- Lines the lower mouth of one telescopic sleeve and holds the pads that guide the next.
- Datum: outer sleeve's lower edge, z up, column axis, in mm.
- Outer sleeve: 205 wide, y −60 to 64, corners R22, wall 1. Windows 15 × 6 high, lower edges at z = 10: two in each side at y = ±18, two at the rear at x = ±42.
- Inner sleeve: 200 wide, y −57.5 to 60.5.
- Pads, centred at z = 11, seated on the outer sleeve's inside: two 12 wide × 15 high, diagonal in the front corners; two 17.4 square at the rear, x = ±69. Two opposite ears on each stand out 0.6. Moulding gates leave a vestige at a corner.
- The inner sleeve's stops land at z = 22, with up to 100 N.
- A knock puts 600 N across the joint.
- 100 a year.

Six catches, four windows and a wall that changes thickness would need a mould with many slides, too much for 100 a year. Sintered PA12 gives them all at once, and is tough enough to snap.

The ring fills the gap between the sleeves, less 0.2 mm outside and 0.3 mm inside. That leaves 1 mm of wall at the sides and front and 2 mm at the rear. So thin a ring should not carry the knock. Its windows go right through, and the pads pass the 600 N straight from sleeve to sleeve.

Beside each window a 1.5 mm beam in front of a 0.8 mm slit gives way as the pad's ears snap in. Pockets in two opposite corners clear the gate's vestige, whichever way up the pad goes.

A 2 mm flange covers the sleeve's cut edge. Above it the ring is 22 mm high, up to the stops. Six barbs, 14 mm wide, catch the windows' lower edges and take the 100 N at 17 N each.

The model, in FreeCAD:

```python
"""Mouth ring C. Here z = 0 is the underside of the winch deck; the outer sleeve's lower edge is at z = -430."""

import math
import FreeCAD as App
import Part
from FreeCAD import Vector

PY = Vector(0, 1, 0)
PZ = Vector(0, 0, 1)
BOTH = (-1, 1)
FIT = 0.2  # a side, to a rolled and welded sleeve
STAGES = 7
SLEEVE_X, SLEEVE_Y, SLEEVE_R, SLEEVE_T = 110, 67.5, 22, 1  # to the side and the front of the fixed sleeve
STEP, BAND = 2.5, 50  # from sleeve to sleeve
REAR_STEP = 3.5  # with room for the pads' springs
SLEEVE_REAR = SLEEVE_Y + STAGES * (REAR_STEP - STEP)
MOUTH_Z = -282  # underside of the fixed sleeve's mouth ring, a flange below the sleeve's edge
RUN = 0.3
RING_H = 22
RING_FLANGE = 2
CORNER_PAD = (12, 15)  # a ring's two lie in the front corners and make a vee, which centres the sleeve whatever its size
GLIDE = (17.4, 17.4)
GLIDE_IN = 9
GLIDE_EAR, GLIDE_LIPS, GLIDE_BEAM = (0.6, 3, 0.9), (1.1, 1.4), (1.5, 0.8)  # reach, length, top; they snap under lips at these heights, on a beam beside a slit
GATE_POCKET = (2.6, 0.4)
BARB_W, BARB_L, BARB_BITE, BARB_Z, BARB_X, BARB_Y = 14, 6, 0.6, 12, 42, 18  # the rings snap into windows at the sides and the rear


def span(half):
    return -half, half


def upright(p, way):
    """A placement at p with y up and z along way."""
    return App.Placement(p, App.Rotation(PZ.cross(way), PZ, way, "ZXY"))


def slab(plane, u, v, radius, length):
    """A rectangle with round corners, extruded."""
    (u0, u1), (v0, v1) = sorted(u), sorted(v)
    shape = Part.makeBox(u1 - u0, v1 - v0, length, Vector(u0, v0, 0))
    if radius:
        shape = shape.makeFillet(radius, [e for e in shape.Edges if e.BoundBox.ZLength > length / 2])
    return shape.transformed(plane.toMatrix())


def sleeve_sides(k):
    """Half the width, the front and the rear of sleeve k; 0 is the fixed one."""
    return SLEEVE_X - k * STEP, k * STEP - SLEEVE_Y, SLEEVE_REAR - k * REAR_STEP


def sleeve_shape(k, z, length, grow=0):
    """The outline of sleeve k, grown all round."""
    x, front, rear = sleeve_sides(k)
    plane = App.Placement(Vector(0, 0, z), App.Rotation())
    return slab(plane, span(x + grow), (front - grow, rear + grow), SLEEVE_R + grow, length)


def sleeve_mouth(k):
    return MOUTH_Z - k * BAND


def pad_planes(k):
    """The seats of one ring's pads between sleeves k - 1 and k, with y up and z away from the sleeve that carries them: both front corners, then the rear."""
    z = sleeve_mouth(k - 1) + RING_FLANGE + RING_H / 2
    x, front, rear = sleeve_sides(k - 1)
    # how far the pad's edges lie from the centre of the corner
    reach = math.sqrt((SLEEVE_R - SLEEVE_T) ** 2 - (CORNER_PAD[0] / 2) ** 2)
    planes = []
    for s in BOTH:
        way = Vector(s, -1, 0).normalize()
        planes.append(upright(Vector(s * (x - SLEEVE_R), front + SLEEVE_R, z) + way * reach, way * -1))
    for u in span(sleeve_sides(k)[0] - SLEEVE_R - GLIDE_IN):
        planes.append(upright(Vector(u, rear - SLEEVE_T, z), PY * -1))
    return planes


def pad_windows(k):
    (reach, ear, _), (beam, slit), (wide, deep) = GLIDE_EAR, GLIDE_BEAM, GATE_POCKET
    windows = []
    for n, plane in enumerate(pad_planes(k)):
        under = plane * App.Placement(Vector(0, 0, -STEP), App.Rotation())
        x, y = (size / 2 + FIT for size in (CORNER_PAD, GLIDE)[n // 2])
        for ends in (span(x), (x + beam, x + beam + slit), (-x - beam - slit, -x - beam)):
            windows.append(slab(under, ends, span(y), 0, 3 * STEP))
        for s in BOTH:
            windows.append(slab(under, (s * (x - wide), s * x), (0, s * (y + deep)), 0, 3 * STEP))
        windows.append(slab(under, span(x + reach), span(ear / 2 + FIT), 0, STEP + GLIDE_LIPS[n // 2]))
    return windows


def barb_planes(k):
    """At the catching edges of the windows at sleeve k's mouth, on the outside of the sleeve, with y up and z outward."""
    x, _, rear = sleeve_sides(k)
    z = sleeve_mouth(k) + BARB_Z
    planes = [upright(Vector(s * x, v, z), Vector(s, 0, 0)) for s in BOTH for v in span(BARB_Y)]
    return planes + [upright(Vector(u, rear, z), PY) for u in span(BARB_X)]


def barbs(k):
    """A mouth ring's reach out from inside its sleeve; the next sleeve keeps them in."""
    root, tip = -SLEEVE_T - FIT, -SLEEVE_T + BARB_BITE
    outline = [(root, 0.1), (tip, 0.1), (tip, 1.5), (root, BARB_L - 0.5), (root, 0.1)]
    profile = Part.Face(Part.makePolygon([Vector(-BARB_W / 2, up, out) for out, up in outline]))
    barb = profile.extrude(Vector(BARB_W, 0, 0))
    return [barb.transformed(plane.toMatrix()) for plane in barb_planes(k)]


k = 3

low = sleeve_mouth(k)
ring = sleeve_shape(k, low, RING_FLANGE)
ring = ring.fuse(sleeve_shape(k, low + RING_FLANGE, RING_H, -SLEEVE_T - FIT))
ring = ring.cut(sleeve_shape(k + 1, low, RING_FLANGE + RING_H, RUN))
for window in pad_windows(k + 1):
    ring = ring.cut(window)
ring = ring.multiFuse(barbs(k)).removeSplitter()

result = ring
Part.show(result)
```
